- Lowest of the six jaws in a squeeze wrench's head; 50,000 a year.
- Measure from the gripping face, x = 0 with the tool open, and from the cam ring's mid-plane, z = 0. The nut's centre lies at x = −10.15.
- All jaws move 4.4 mm inward together, 60° apart.
- The cam ring, 3.9 mm thick, starts at x = 3.05.
- Plates lie at z = 2.05 to 3.55 in front and −2.05 to −4.55 behind. Guides: 4.65 mm wide to x = 13.35, 7 mm wide to x = 2.7.
- In front, the jaw lies in a round-ended bed 9.2 mm wide that ends at x = 15.45.
- A 3 mm pin at x = 10.85 enters from the front and is pressed in at its tip. Its head is 4 mm wide and 1 mm high.
- The nut pushes outward with about 1.5 kN and twists the jaw with 6.5 N m about its centre. Oil and grit are normal.

I start from the pin, because the arm round it can be only 4.5 mm wide in its guide, which leaves 0.73 mm beside the hole. The bed in front is wider, so the front flange becomes a round eye of 8.6 mm that backs up the arm. A seat 5.4 mm wide and 0.6 mm deep takes the pin's head, with 1.6 mm of wall round it.

Toward the nut the flange narrows to 5.5 mm. The gripping face below it is 6.5 mm wide, just under the 6.64 mm flat of a hexagon at full closing, so neighbouring jaws don't touch.

A 4.1 mm slot lets the jaw straddle the ring and hold the pin on both sides. The hole is 3.05 mm, and 2.9 mm in the last 2 mm, for the press fit. Moulded 420 stainless, hardened, gives the eye, seat and slot without machining.

The part in FreeCAD (millimetres):

```python
"""Eye jaw."""

import FreeCAD as App
import Part
from FreeCAD import Vector

plate_t = 2.5
inner_t = 3.9
play = 0.1
gap = inner_t + 2 * play
face_z = gap / 2 + plate_t
open_r = 10.15
jaw_w = 6.5
arm_w = 4.5
bridge = 2.4
flange_t, flange_play = 1.4, 0.15
root_r = 0.5
pin_d = 3
pin_hole = 3.05
knurl_l, knurl_tight = 2, 0.1  # each pin's soft knurl is pressed into its jaw's rear flange
long_pin_r = 21
tail, tail_r = 2.3, 1.5  # the guides' round corners keep the plates from cracking
eye_d, eye_step_r, eye_nose_w = 8.6, 15, 5.5
eye_seat_d, eye_seat_depth = 5.4, 0.6
slide_play = 0.15  # in guides and slots
guide_w = arm_w + slide_play
recess_depth = 1
floor_z = face_z - recess_depth
arm_front = floor_z + flange_play
jaw_front, jaw_back = arm_front + flange_t, -face_z - flange_play - flange_t
BEYOND = 80


def edges_along(shape, axis):
    return [e for e in shape.Edges if e.tangentAt(e.FirstParameter).cross(axis).Length < 1e-6]


def jaw_body(reach):
    """A U that straddles the cam ring, with a flange behind the rear plate. X runs outward from the gripping face."""
    height = arm_front - jaw_back
    z_axis = Vector(0, 0, 1)

    arm = Part.makeBox(reach + tail, arm_w, height, Vector(0, -arm_w / 2, jaw_back))
    tail_edges = [e for e in edges_along(arm, z_axis) if e.CenterOfMass.x > reach]
    arm = arm.makeFillet(tail_r, tail_edges)

    tee = arm.fuse(Part.makeBox(bridge, jaw_w, height, Vector(0, -jaw_w / 2, jaw_back))).removeSplitter()
    root_edges = [
        e
        for e in edges_along(tee, z_axis)
        if abs(e.CenterOfMass.x - bridge) < 0.01 and abs(e.CenterOfMass.y) < guide_w / 2
    ]
    tee = tee.makeFillet(root_r, root_edges)

    a = Vector(0, -jaw_w / 2, jaw_back)
    b = Vector(reach, -jaw_w / 2, jaw_back)
    tip = Vector(reach + jaw_w / 2, 0, jaw_back)
    c = Vector(reach, jaw_w / 2, jaw_back)
    d = Vector(0, jaw_w / 2, jaw_back)
    outline = Part.Wire(
        [
            Part.LineSegment(a, b).toShape(),
            Part.Arc(b, tip, c).toShape(),
            Part.LineSegment(c, d).toShape(),
            Part.LineSegment(d, a).toShape(),
        ]
    )
    flange = Part.Face(outline).extrude(Vector(0, 0, flange_t))

    slot = Part.makeBox(BEYOND, 2 * jaw_w, gap, Vector(bridge, -jaw_w, -gap / 2))
    slot = slot.makeFillet(root_r, edges_along(slot, Vector(0, 1, 0)))
    return tee.fuse(flange).removeSplitter().cut(slot)


reach, step, side = long_pin_r - open_r, eye_step_r - open_r, jaw_w / 2 - eye_nose_w
points = [(0, side), (step, side), (step, -eye_d / 2), (reach, -eye_d / 2), (reach, eye_d / 2), (0, jaw_w / 2)]
nose_outline = Part.makePolygon([Vector(x, y, arm_front) for x, y in points + points[:1]])
nose = Part.Face(nose_outline).extrude(Vector(0, 0, flange_t))
eye = Part.makeCylinder(eye_d / 2, flange_t, Vector(reach, 0, arm_front))

jaw = jaw_body(reach).fuse(nose.fuse(eye).removeSplitter()).removeSplitter()

seat = Part.makeCylinder(eye_seat_d / 2, eye_seat_depth, Vector(reach, 0, jaw_front - eye_seat_depth))
knurl_bore = Part.makeCylinder((pin_d - knurl_tight) / 2, jaw_front - jaw_back, Vector(reach, 0, jaw_back))
pin_bore = Part.makeCylinder(pin_hole / 2, jaw_front - jaw_back - knurl_l, Vector(reach, 0, jaw_back + knurl_l))
for hole in (seat, pin_bore, knurl_bore):
    jaw = jaw.cut(hole)

result = jaw.removeSplitter()
Part.show(result)
```
